A robot's round body hangs in a deck hole, and this panel closes its back; it must come off there so that the lift can be greased, though the top 5 mm and more lie inside the hole, out of a hand's reach. Heights count from the body's underside: the panel lies against two plates of 199.6 mm diameter, under a flange at 365 mm, between the edges of a fixed cover that leave 110.6 degrees open. Four shoulder screws already stand in the upper plate at height 360, with shoulders 4 mm across and 1.4 mm long under 7 mm heads, and four M3 threads face them at height 5.5, all 30 degrees apart and centred on the opening; hands touch it, the air is clean, there is free room below, and 400 are needed a year.

The upper screws can't be turned in place, so they stay in, and their heads only keep the panel's top against the plate; the lower screws carry its weight. Its four upper holes are slots 4.4 mm wide, open at the top edge. With the lower screws out, it drops 8 mm, past the upper screws' heads, and is free. Nothing else holds it up, so the fitter must keep a hand under its 0.7 kg while the last lower screw comes out, and until the first is back in. The slots' mouths flare to 6.4 mm, which helps the fitter find the shoulders by feel.

Stainless 304 sheet needs no coating in clean air. At 1.2 mm it leaves 0.2 mm of play under the screw heads. The blank is laser-cut with its holes and slots, then rolled to 99.8 mm inside radius.

It spans 110 degrees and stands 364 mm high, which leaves 0.5 mm at the flange and about 0.5 mm at each seam. The lower holes are 3.8 mm, to take up the error of rolling. The outer edges are ground to a 0.3 mm break for the hands, and the sheet is polished.

CAD program (CadQuery, mm):

```python
"""Service panel."""

import cadquery as cq

EDGE = 0.3  # lead-in and edge break
BODY_D, COVER_T, COVER_GAP = 202, 1.2, 0.5
PLATE_D = BODY_D - 2 * COVER_T
FLANGE_Z = 365
COVER_ANGLE, COVER_SCREWS, COVER_ROWS, COVER_HOLE = 21.5, 12, (5.5, 360), 3.8
PANEL_ANGLE, PANEL_ARC = 96.5, 110  # the service panel at the back
PANEL_SLOT = 4.4
PANEL_LEAD_IN = 1

COVER_ANGLES = [COVER_ANGLE + k * 360 / COVER_SCREWS for k in range(COVER_SCREWS)]
PANEL_SPAN = (PANEL_ANGLE - PANEL_ARC / 2, PANEL_ARC)
COVER_Z = (COVER_GAP, FLANGE_Z - COVER_GAP)


def shell_angles(span):
    return [a for a in COVER_ANGLES if (a - span[0]) % 360 < span[1]]


def panel_slot():
    """An open slot with a flared mouth, from a screw's place up past the rim."""
    r, edge = PANEL_SLOT / 2, COVER_Z[1] - COVER_ROWS[1]
    return (
        cq.Workplane("YZ", origin=(BODY_D / 2, 0, COVER_ROWS[1]))
        .moveTo(-r, 0)
        .threePointArc((0, -r), (r, 0))
        .lineTo(r, edge - PANEL_LEAD_IN)
        .lineTo(r + PANEL_LEAD_IN + 1, edge + 1)
        .lineTo(-r - PANEL_LEAD_IN - 1, edge + 1)
        .lineTo(-r, edge - PANEL_LEAD_IN)
        .close()
        .extrude(-2 * COVER_T)
    )


span = PANEL_SPAN

part = (
    cq.Workplane("XZ")
    .moveTo(PLATE_D / 2, COVER_Z[0])
    .lineTo(BODY_D / 2, COVER_Z[0])
    .lineTo(BODY_D / 2, COVER_Z[1])
    .lineTo(PLATE_D / 2, COVER_Z[1])
    .close()
    .revolve(span[1], (0, 0, 0), (0, 1, 0))
    .rotate((0, 0, 0), (0, 0, 1), span[0])
)
# hands meet the outer skin's rims and seams
part = part.faces().sort(lambda f: f.Area())[-1].edges().chamfer(EDGE)

screw = (
    cq.Workplane("YZ", origin=(BODY_D / 2, 0, COVER_ROWS[0]))
    .circle(COVER_HOLE / 2)
    .extrude(-2 * COVER_T)
)
slot = panel_slot()
for a in shell_angles(span):
    part = part.cut(screw.rotate((0, 0, 0), (0, 0, 1), a))
    part = part.cut(slot.rotate((0, 0, 0), (0, 0, 1), a))

result = part
```
